Background: a broiler's sunk drip deck is open at its rear end. One part must close it, cover the space behind it, and hold the upper bolts of a support post. 1,500 a year; fat and wash water reach it.

Measure from the middle of the base's rear face at worktop level: x to the right as seen from the front, y forward, z up.

- Deck: rear edge at y 82, top at z 162, 1 mm thick. Its side walls stand at x ±249.5 and rise to z 205.8.
- Side walls of the base: inner faces at x ±264.8, with rims whose undersides are at z 205.8. The rims need support from y 0 to 82.
- Moving legs, 1.5 mm thick, come in through the side walls at z 191.3 to 192.8 as far as x ±256, then turn down. They sweep the whole depth.
- Post bolts: M6 at x −68.5 and 3.5, z 192, with a second pair below them at z 44. The post's arm takes 150 N sideways at y 336, z 833.5. Levered about the lower pair, that is 150 × 789.5 / 148 = 800 N sideways on the upper two together. The arm's reach also twists the post, which pulls one bolt of each pair with 150 × 336 / (2 × 72) = 350 N.
- Post nuts: clinched into a 3 mm doubler, 96 × 22 mm, which is welded to the front of the sheet that the upper bolts pass through, from z 181 to 203. Behind that sheet come a 1 mm cover and the post's 4 mm plate.
- Cover screws: 4.2 mm tapping, x ±200, z 192.
- A wire duct lies below z 157.

Closing the deck, roofing the gap and holding the bolts takes three faces, so this is one sheet folded into an upside-down channel. I use 1.2 mm stainless 430, laser cut, folded on the brake and passivated after welding.

The front wall stands against the deck's rear edge and runs down to z 158, 3 mm below the deck's underside, which gives the weld a full edge. The shelf lies at z 205.8, right under the rims. The rear lip drops to z 179 and takes the post bolts in 7 mm holes and the cover screws in 3.3 mm pilots. Sideways, 400 N on each bolt is 400 / (6 × 1.2) = 56 MPa in bearing, which is little. The 350 N pull acts 13 mm below the shelf, and over some 40 mm of fold it would put 350 × 13 / (40 × 1.2² / 6) = 470 MPa into a bare lip, well past the 205 MPa yield of 430. So the lip needs its doubler: bolted up between that and the post's plate it stays flat to within 3 mm of the shelf, and the fold sees about 110 MPa.

The legs are the awkward neighbour. Beyond x ±251.5 everything below z 195.5 is cut away, which leaves the legs 2.7 mm above and 4.5 mm at the side. What remains are two ears that reach out under the rims and stiffen them just where the legs pass.

CAD program (CadQuery, mm):

```python
"""Well back. Closes the well; its ears stiffen the rims above the slots, and the moving legs pass under them.

The origin is at worktop level under the middle of the base's front, and y runs to the rear: the base's rear face is at y 577.
x and z are as in the brief.
"""

import cadquery as cq

BASE_T = 1.2
PILOT = 3.3
HALF_W = 266
DEPTH = 577
RIM_Z = 207
RIM_W = 17.5
UNDER_RIM = RIM_Z - BASE_T
WELL_X = HALF_W - RIM_W
DECK_Z = 162
WELL_BACK = 495
BACK_ROWS, BACK_SCREW_X = (44, 192), 200
WELL_FOOT = DECK_Z - 4
BACK_SCREWS = [(x, BACK_ROWS[1]) for x in (-BACK_SCREW_X, BACK_SCREW_X)]
SLOT_Z = 192
SLOT_W = 3.5
ARM_X = -32.5
MOUNT_HOLE = 7
MOUNT_X = (-36, 36)
MOUNT_SCREWS = [(ARM_X + x, BACK_ROWS[1]) for x in MOUNT_X]


def pierce(d, places, depth=8):
    return (
        cq.Workplane("XZ", origin=(0, DEPTH, 0))
        .pushPoints(places)
        .circle(d / 2)
        .extrude(depth / 2, both=True)
    )


x = HALF_W - 2 * BASE_T
inner, outer = BASE_T, 2 * BASE_T  # bend radii
back = (
    cq.Workplane("YZ", origin=(-x, 0, 0))
    .moveTo(DEPTH, RIM_Z - 28)
    .lineTo(DEPTH, UNDER_RIM - outer)
    .tangentArcPoint((-outer, outer))
    .lineTo(WELL_BACK + outer, UNDER_RIM)
    .tangentArcPoint((-outer, -outer))
    .lineTo(WELL_BACK, WELL_FOOT)
    .lineTo(WELL_BACK + BASE_T, WELL_FOOT)
    .lineTo(WELL_BACK + BASE_T, UNDER_RIM - outer)
    .tangentArcPoint((inner, inner))
    .lineTo(DEPTH - outer, UNDER_RIM - BASE_T)
    .tangentArcPoint((inner, -inner))
    .lineTo(DEPTH - BASE_T, RIM_Z - 28)
    .close()
    .extrude(2 * x)
)

for start in (WELL_X + 3, -HALF_W):
    back = back.cut(
        cq.Workplane("XY", origin=(start, WELL_BACK, WELL_FOOT))
        .box(RIM_W - 3, DEPTH - WELL_BACK, SLOT_Z + SLOT_W - WELL_FOOT, centered=False)
    )

back = back.cut(pierce(MOUNT_HOLE, MOUNT_SCREWS)).cut(pierce(PILOT, BACK_SCREWS))

result = back
```
